The pedestal of a toolroom jig grinder carries its cross slide and column. Positions in mm: x right, y back, z up, from the spindle's axis at the top face.
- Height 735, on timbers at (-208, -58), (266, -74) and (0, 715).
- Cross slide, 254 long on its ways and 290 between them: travels y ±133.5 on a 90° vee, 44 x 18, at x -165 and a flat, 46 x 20, at x 165.
- Its nut hangs 76 wide, 51 deep; 10 mm pins at y ±168.5 stop it.
- Two hooks pull up with 420 N under ledges: x ±42 to 52, z -10, y -290 to 0.
- Leadscrew bearing: spigot 56, flange 84, y -345, z -25; four M6 on a 70 mm circle, at 45° to the upright.
- Column foot: 460 x 434 from y 274; M16 at x ±212, y 298 and 684; 12 mm dowels at x ±165, y 686.
- Scale and strap: x ±210, y -65 to 265. Scale on the right, M5 at y -55 and 255, z -16; strap on the left, M4 at y -59 and 259, z -6.
- Oil can bracket: two M6 at x 296, y 49 and 71, z -615.
- Estimated loads: column side 710 kg, slides and work 240 kg.
- Lifted by two 60 mm bars.
- 120 a year.

One casting keeps the slide's ways, the screw's bearing and the column's seat in line. It is sand-cast in grey iron GJL-300, since 120 a year repay a pattern, and stress-relieved before milling so that the scraped ways stay true.

The body is hollow: 25 mm walls, a 28 mm deck and three 18 mm cross walls, two of them under the column. It is open below, and the cross walls have 150 mm holes, so one core forms the inside. The sides spread from 410 mm at the top to 584 at the foot, for a steady stance.

The ways reach 162 mm ahead of the pedestal's top edge, which is bowed and lies at y -108 beneath them. A nose 300 mm wide, with 30 mm ledges at its sides, carries them and the screw's bearing.

A trough 84 mm wide and 54 deep leaves 4 mm beside the nut and 3 mm under it; grooves in its walls take the hooks. Two 64 mm cross holes pass the lifting bars.

CAD program (FreeCAD, mm):

```python
"""Base. Heights are from the floor: the foot is at 65 and the top face at 800."""

import math
import FreeCAD as App
import Part
from FreeCAD import Vector

X, Y, Z = Vector(1, 0, 0), Vector(0, 1, 0), Vector(0, 0, 1)
LIGHT_PRESS = 0.02
STOP_PIN_D = 10
STOP_PIN_HOLE = STOP_PIN_D - LIGHT_PRESS / 2  # grey iron bears no tighter fit
DRAFT = 1.2
TIMBER_H = 65
BASE_TOP, BASE_WALL, BASE_DECK, BASE_RIB, BASE_CORNER = 800, 25, 28, 18, 45
BASE_ROWS = [(TIMBER_H, 292, -163, 75, 745), (185, 290, -156, 72, 745), (215, 280, -153, 68, 742), (255, 252, -149, 58, 738), (300, 243, -145, 52, 735),
             (420, 234, -138, 48, 730), (560, 215, -134, 42, 725), (700, 206, -134, 40, 720), (BASE_TOP, 205, -134, 40, 720)]
NOSE_Y, NOSE_HALF, BASE_RIB_YS, COLUMN_SEAT = -345, 150, (120, 320, 520), (232, (272, 712))
BAR_HOLE_D, BAR_HOLE_Z, BAR_HOLE_YS = 64, 135, (15, 600)
OIL_PAD = Vector(296, 60, 185)
Y_TRAVEL = 267
Y_WAY_SPAN = 330
VEE_W = 44
VEE_H = 18
FLAT_W = 46
FLAT_H = 20
Y_WAYS = (-270, 270)
LEDGE_HALF = 195
LEDGE_T = 30
Y_SCREW_Z = 775
NUT_L = 60
TROUGH_HALF = 42
TROUGH_FLOOR = 29
KEEP_GROOVE = (TROUGH_HALF + 10, (-20, -10))
KEEP_YS = (-290, 0)
END_BOSS_D = 84
END_SPIGOT_D = 56
SIDE_PAD, LUG_Y, SCALE_L, STRAP_T = 210, 100, 330, 0.91  # scales and clamp straps
FLANGE_H = 36
Y_END = Vector(0, NOSE_Y, Y_SCREW_Z)


def sin(a):
    return math.sin(math.radians(a))


def cos(a):
    return math.cos(math.radians(a))


def tan(a):
    return math.tan(math.radians(a))


def polar(r, a, z=0):
    return Vector(r * cos(a), r * sin(a), z)


def circle_of(r, count, z, start=45):
    return [polar(r, start + 360 * k / count, z) for k in range(count)]


def grid(xs, ys, zs):
    return [Vector(x, y, z) for x in xs for y in ys for z in zs]


def both(a):
    return (-a, a)


def left(spot):
    return (-spot[0], *spot[1:])


def mirrored(half):
    """Corners of the right half, and of their mirror image."""
    return half + [left(p) for p in reversed(half)]


# Screws: diameter, length, where their heads bear, and the way out of the work
PITCHES = {2: 0.4, 3: 0.5, 4: 0.7, 5: 0.8, 6: 1, 8: 1.25, 10: 1.5, 12: 1.75, 16: 2, 20: 2.5}
END_SCREWS = (6, 30, [Y_END + Vector(p.x, -p.z, p.y) for p in circle_of(35, 4, 17)], -Y)
SCALE_SCREWS = (5, 20, grid([SIDE_PAD + 11], [LUG_Y + y for y in both(SCALE_L / 2 - 10)], [BASE_TOP - 16]), X)
STRAP_SCREWS = (4, 8, grid([-SIDE_PAD - STRAP_T], [LUG_Y + y for y in both(SCALE_L / 2 - 6)], [BASE_TOP - 6]), -X)
OIL_BRACKET_SCREWS = (6, 12, [OIL_PAD + Vector(3.04, y, 0) for y in both(11)], X)
COLUMN_DOWELS = grid(both(165), [686], [BASE_TOP])
COLUMN_SCREWS = (16, 60, grid(both(212), (298, 684), [BASE_TOP + FLANGE_H - 4]), Z)


def across(axis, at, p):
    """A point of a flat outline, on the plane square to the axis."""
    if axis is X:
        return Vector(at, p.x, p.y)
    if axis is Y:
        return Vector(p.x, at, p.y)
    return Vector(p.x, p.y, at)


def outline(points, axis, at, inset=0):
    """A wire through corners (u, v) or (u, v, radius), drawn in by the inset."""
    spots = [Vector(p[0], p[1], 0) for p in points]
    count = len(spots)
    area = sum(spots[k - 1].cross(spots[k]).z for k in range(count))
    side = 1 if area > 0 else -1
    corners = []
    for k, point in enumerate(points):
        before = (spots[k] - spots[k - 1]).normalize()
        after = (spots[(k + 1) % count] - spots[k]).normalize()
        turn, facing = before.cross(after).z, 1 + before.dot(after)
        spot = spots[k] + Z.cross(before + after) * (side * inset / facing)
        r = point[2] if len(point) > 2 else 0
        if r:
            r -= math.copysign(inset, turn * side)
            t = r * abs(turn) / facing
            middle = spot + (after - before).normalize() * (math.hypot(r, t) - r)
            corner = [spot - before * t, middle, spot + after * t]
        else:
            corner = [spot]
        corners.append([across(axis, at, p) for p in corner])
    edges = []
    for k, corner in enumerate(corners):
        edges.append(Part.LineSegment(corners[k - 1][-1], corner[0]).toShape())
        if len(corner) == 3:
            edges.append(Part.Arc(*corner).toShape())
    return Part.Wire(edges)


def oblong(us, vs, r=0):
    return [(us[0], vs[0], r), (us[1], vs[0], r), (us[1], vs[1], r), (us[0], vs[1], r)]


def prism(points, axis, span):
    """An outline extruded along X (corners y, z), Y (x, z) or Z (x, y)."""
    return Part.Face(outline(points, axis, min(span))).extrude(axis * abs(span[1] - span[0]))


def block(xs, ys, zs, r=0):
    return prism(oblong(xs, ys, r), Z, zs)


def rod(d, at, way, length):
    return Part.makeCylinder(d / 2, length, at, way)


def drafted(points, axis, parting, *ends, draft=DRAFT):
    """An outline at the parting that narrows toward each end."""
    wires = [outline(points, axis, at, abs(at - parting) * tan(draft)) for at in sorted((parting, *ends))]
    return Part.makeLoft(wires, True, True)


def tapped(d, length, seats, out):
    depth = length + 3.5 * PITCHES[d]
    return [rod(d, seat, -out, depth) for seat in seats]


def way_sections(span, z):
    """A vee and a flat standing on z."""
    middle = span / 2
    return [[(u - middle, v + z) for u, v in mirrored([(VEE_W / 2, 0), (VEE_W / 2 - VEE_H, VEE_H)])],
            oblong((middle - FLAT_W / 2, middle + FLAT_W / 2), (z, z + FLAT_H))]


def ways(axis, span, length, z):
    return [prism(corners, axis, length) for corners in way_sections(span, z)]


def faired(rows, count):
    """Rows at even heights, on curves that pass through the given ones without overshoot."""
    rates = [[(v - u) / (b[0] - a[0]) for u, v in zip(a, b)] for a, b in zip(rows, rows[1:])]
    slopes = [rates[0], *([2 * p * q / (p + q) if p * q > 0 else 0 for p, q in zip(a, b)] for a, b in zip(rates, rates[1:])), rates[-1]]
    for i in range(count):
        z = rows[0][0] + (rows[-1][0] - rows[0][0]) * i / (count - 1)
        k = max(j for j in range(len(rows) - 1) if rows[j][0] <= z)
        h = rows[k + 1][0] - rows[k][0]
        t = (z - rows[k][0]) / h
        yield [(1 + 2 * t) * (1 - t) ** 2 * a + t * (1 - t) ** 2 * h * p + t * t * (3 - 2 * t) * b + t * t * (t - 1) * h * q
               for a, b, p, q in zip(rows[k], rows[k + 1], slopes[k], slopes[k + 1])]


def pedestal(wall):
    sections = []
    r = BASE_CORNER - wall
    for z, half, front, bow, rear in faired(BASE_ROWS, 22):
        half, front, rear = half - wall, front + wall, rear - wall
        bend = (half ** 2 + bow ** 2) / (2 * bow)  # radius of the bowed front
        u = half - r
        drop = math.sqrt((bend - r) ** 2 - u ** 2)
        angle = math.degrees(math.atan2(-drop, u))
        front_centre = Vector(u, front + bend - drop, z)
        rear_centre = Vector(u, rear - (r + u * sin(DRAFT)) / cos(DRAFT), z)
        right = [Vector(0, front + bend, z) + polar(bend, angle),
                 front_centre + polar(r, angle / 2),
                 front_centre + polar(r, 0),
                 rear_centre + polar(r, 0),
                 rear_centre + polar(r, (90 - DRAFT) / 2),
                 rear_centre + polar(r, 90 - DRAFT)]
        other = [Vector(-p.x, p.y, p.z) for p in right]
        back = Vector(0, rear, z)
        curves = [Part.Arc(other[0], Vector(0, front, z), right[0]),
                  Part.Arc(right[0], right[1], right[2]),
                  Part.LineSegment(right[2], right[3]),
                  Part.Arc(right[3], right[4], right[5]),
                  Part.LineSegment(right[5], back),
                  Part.LineSegment(back, other[5]),
                  Part.Arc(other[5], other[4], other[3]),
                  Part.LineSegment(other[3], other[2]),
                  Part.Arc(other[2], other[1], other[0])]
        sections.append(Part.Wire([c.toShape() for c in curves]))
    return Part.makeLoft(sections, True, False, False, 8)


def stop_pins(travel):
    return both(travel / 2 + NUT_L / 2 + 5)


def base_casting():
    """Parted at x = 0."""
    ceiling, floor, (seat_half, seat_ys) = BASE_TOP - BASE_DECK, Y_SCREW_Z - TROUGH_FLOOR, COLUMN_SEAT

    # deck, and cross walls with their core holes; the ways stand close to the side walls
    roots = [p for y in BASE_RIB_YS for p in ((y - BASE_RIB / 2, ceiling, 10), (y - BASE_RIB / 2, 180, 8), (y + BASE_RIB / 2, 180, 8), (y + BASE_RIB / 2, ceiling, 10))]
    webs = prism([(-400, ceiling), *roots, (900, ceiling), (900, BASE_TOP + 1), (-400, BASE_TOP + 1)], X, both(400))
    webs = webs.cut([rod(150, Vector(0, 0, z), Y, 700) for z in (330, 560)])
    webs = webs.fuse(prism(oblong(both(TROUGH_HALF + BASE_RIB), (floor - 16, BASE_TOP), 16), Y, (-400, 228)))

    room = pedestal(BASE_WALL)
    room = room.fuse(prism([(NOSE_Y + 34, BASE_TOP), (NOSE_Y + 34, 728, 15), (-155, 668, 200), (-52, 462), (-52, BASE_TOP)], X, both(NOSE_HALF - BASE_WALL)))
    room = room.cut(webs)

    nose = drafted([(NOSE_Y + 3, BASE_TOP + 40), (NOSE_Y + 3, 713, 40), (-177, 648, 190), (-72, 438), (-40, 438), (-40, BASE_TOP + 40)], X, 0, *both(NOSE_HALF))
    nose = nose.makeFillet(14, [e for e in nose.Edges if abs(e.CenterOfMass.x) > NOSE_HALF - 1 and e.CenterOfMass.z < BASE_TOP and e.CenterOfMass.y < -75])

    # everything stands proud of the top, which is then faced off in one plane
    proud = BASE_TOP + 20
    part = pedestal(0)
    top = max(part.Faces, key=lambda f: f.CenterOfMass.z)
    part = part.fuse(top.extrude(Z * (proud - BASE_TOP)))
    part = part.fuse(nose)
    part = part.fuse(block(both(seat_half), seat_ys, (BASE_TOP - 40, proud), r=28))
    part = part.fuse(prism(mirrored([(NOSE_HALF - 5, BASE_TOP - LEDGE_T - 15), (LEDGE_HALF, BASE_TOP - LEDGE_T, 8), (LEDGE_HALF, proud)]), Y, (Y_WAYS[0] - 5, -60)))
    part = part.fuse(block(both(SIDE_PAD), (LUG_Y - SCALE_L / 2 - 1, LUG_Y + SCALE_L / 2 + 1), (BASE_TOP - 34, proud)))
    part = part.fuse(drafted(oblong((OIL_PAD.y - 24, OIL_PAD.y + 24), (OIL_PAD.z - 14, OIL_PAD.z + 14), 6), X, OIL_PAD.x - 20, OIL_PAD.x, draft=3))
    part = part.cut(block(both(400), (-450, 900), (BASE_TOP, BASE_TOP + 60)))
    part = part.cut(room)

    for way in ways(Y, Y_WAY_SPAN, Y_WAYS, BASE_TOP):
        part = part.fuse(way)
    part = part.fuse(rod(END_BOSS_D, Y_END, Y, 40))
    part = part.cut(block(both(TROUGH_HALF), (NOSE_Y + 45, 210), (floor, BASE_TOP), 12))
    return part.cut(prism(oblong(both(27), (0, TIMBER_H + 28), 8), Y, (-180, -110)))  # pinch bar notch


def keep_groove():
    half, zs = KEEP_GROOVE
    return oblong(both(half), [BASE_TOP + z for z in zs])


cuts = [rod(END_SPIGOT_D, Y_END, Y, 50), prism(keep_groove(), Y, KEEP_YS)]
for y in stop_pins(Y_TRAVEL):
    cuts.append(rod(STOP_PIN_HOLE, Vector(0, y, Y_SCREW_Z - TROUGH_FLOOR), -Z, 20))
for y in BAR_HOLE_YS:
    cuts.append(rod(BAR_HOLE_D, Vector(-320, y, BAR_HOLE_Z), X, 640))
for at in COLUMN_DOWELS:
    cuts.append(rod(12, at, -Z, 20))
for screws in (SCALE_SCREWS, STRAP_SCREWS, END_SCREWS, COLUMN_SCREWS, OIL_BRACKET_SCREWS):
    cuts += tapped(*screws)

result = base_casting().cut(cuts)
Part.show(result)
```
